A right-handed propeller is wanted for an underwater thruster that runs both ways at 2,400 rpm. It should give 150 N from 1.4 N m, with torque peaks of 2 N m.

It turns inside a duct of 124 mm bore, on a 10 mm shaft. A slotted spring pin across the shaft, 26 mm long, drives it; it is 3 mm thick in its hole, and 3.3 to 3.5 where its ends stand free. Measured along the shaft from the pin's axis, an 18 mm washer under an M6 nut bears 18.8 mm ahead, where the shaft has a shoulder, and fixed screw heads come to within 4 mm behind. It works in sea water with some sand, and 80 are needed a year.

Thrust in both directions calls for blades with no preferred edge, so their sections are ellipses. For 150 N, water must pass the disc at √(150 / (1,000 × 0.0102)) = 3.8 m/s. A pitch of 110 mm at 40 turns a second gives 4.4 m/s, which leaves some slip. Moving that water takes 150 × 3.8 / 2 = 285 W, or 81% of the 352 W that 1.4 N m gives at this speed. At 70%, a good figure for a ducted propeller, 150 N would need 1.6 N m. The thrust is therefore in doubt until one propeller has been pulled in a tank at 1.4 N m. Four blades reach 120 mm diameter and clear the duct by about 2 mm.

Each blade carries 37.5 N. Near the hub it is about 5 mm thick and 25 wide, and bends with some 15 MPa, well within nylon's strength. Twisted blades at 80 a year don't pay for a mould, so they are sintered from PA12 powder.

The 38 mm hub has a slot across its back for the pin, 3.7 mm wide and 3.7 deep. A 3.2 mm slot would suit the pin's 3 mm middle, but is 0.3 mm too narrow to drop over its free ends, which are up to 3.5 mm thick. The slot's floor rests on those ends; a slot only 3.5 mm deep would hold the hub about 0.2 mm too far forward. Its front seat stands 0.2 mm proud of the shaft's shoulder, so the nut nips the hub and then tightens on steel. Sintering holds only about ±0.3 mm, which could swallow that nip and the bore's 0.2 mm of play. Bore, slot and seat are therefore sintered with 0.5 mm to spare and machined to size, the seat 17.3 mm from the slot's floor. The model still has the bore, slot and seat at their finished sizes, with nothing to spare for machining. A 21 mm recess sinks the washer and most of the nut.

CAD program (FreeCAD, mm):

```python
"""Right propeller. Ahead is +z, and the drive pin's axis lies at z = -8."""

import math
import FreeCAD as App
import Part
from FreeCAD import Vector

SHAFT_D = 10
PROP_D, PROP_PITCH, BLADES, HUB_D, HUB_Z, HUB_SEAT, PIN_Z = 120, 110, 4, 38, -10, 11, -8
BLADE_ROWS = [(15, 22, 5.5), (38, 38, 4), (62, 46, 2.4)]  # radius, chord, thickness
DUCT_L = 56


def half_section(outside, inside):
    """The section of a turned piece. Both lists run down the axis as (diameter, z); a third number is the radius of an arc to that point."""
    ring = [*outside, *inside[::-1]]
    edges = []
    for a, b in zip(ring, ring[1:] + ring[:1]):
        start, end = Vector(a[0] / 2, 0, a[1]), Vector(b[0] / 2, 0, b[1])
        if len(b) == 3:
            chord = end - start
            sagitta = b[2] - math.sqrt(b[2] ** 2 - (chord.Length / 2) ** 2)
            outward = Vector(-chord.z, 0, chord.x).normalize()
            middle = (start + end) * 0.5 + outward * sagitta
            edges.append(Part.Arc(start, middle, end).toShape())
        else:
            edges.append(Part.LineSegment(start, end).toShape())
    return Part.Face(Part.Wire(edges))


SHAFT_TIP = 22
PIN_END = 3.4  # the drive pin's free ends are 3.3 to 3.5 thick
DRIVE_PIN_L = 26
HUB_BORE = SHAFT_D + 0.2
hand = 1

origin, axis = Vector(0, 0, 0), Vector(0, 0, 1)

rows = []
for radius, chord, thick in BLADE_ROWS:
    pitch_angle = hand * math.degrees(math.atan2(PROP_PITCH, 2 * math.pi * radius))
    row = Part.Wire([Part.Ellipse(origin, chord / 2, thick / 2).toShape()])
    # x of the ellipse's plane runs along y, and its normal along x
    row.Placement = App.Placement(Vector(radius, 0, 0),
                                  App.Rotation(Vector(1, 1, 1), 120) * App.Rotation(axis, pitch_angle))
    rows.append(row)
blade = Part.makeLoft(rows, True, False, False, 8).rotated(origin, axis, 45)
blade = blade.common(Part.makeCylinder(PROP_D / 2, DUCT_L, Vector(0, 0, -DUCT_L / 2)))

hub = half_section([(26, SHAFT_TIP - 3), (HUB_D, HUB_SEAT - 2, 20), (HUB_D, HUB_Z)],
                   [(21, SHAFT_TIP - 3), (21, HUB_SEAT), (HUB_BORE, HUB_SEAT), (HUB_BORE, HUB_Z + 0.5), (HUB_BORE + 1, HUB_Z)]).revolve(origin, axis, 360)
prop = hub.multiFuse([blade.rotated(origin, axis, i * 360 / BLADES) for i in range(BLADES)])

slot_l, slot_w, slot_h = DRIVE_PIN_L + 2, PIN_END + 0.3, 6
prop = prop.cut(Part.makeBox(slot_l, slot_w, slot_h,
                             Vector(-slot_l / 2, -slot_w / 2, PIN_Z + PIN_END / 2 - slot_h)))  # the drive pin's slot, whose floor rests on the pin's ends

result = prop
Part.show(result)
```
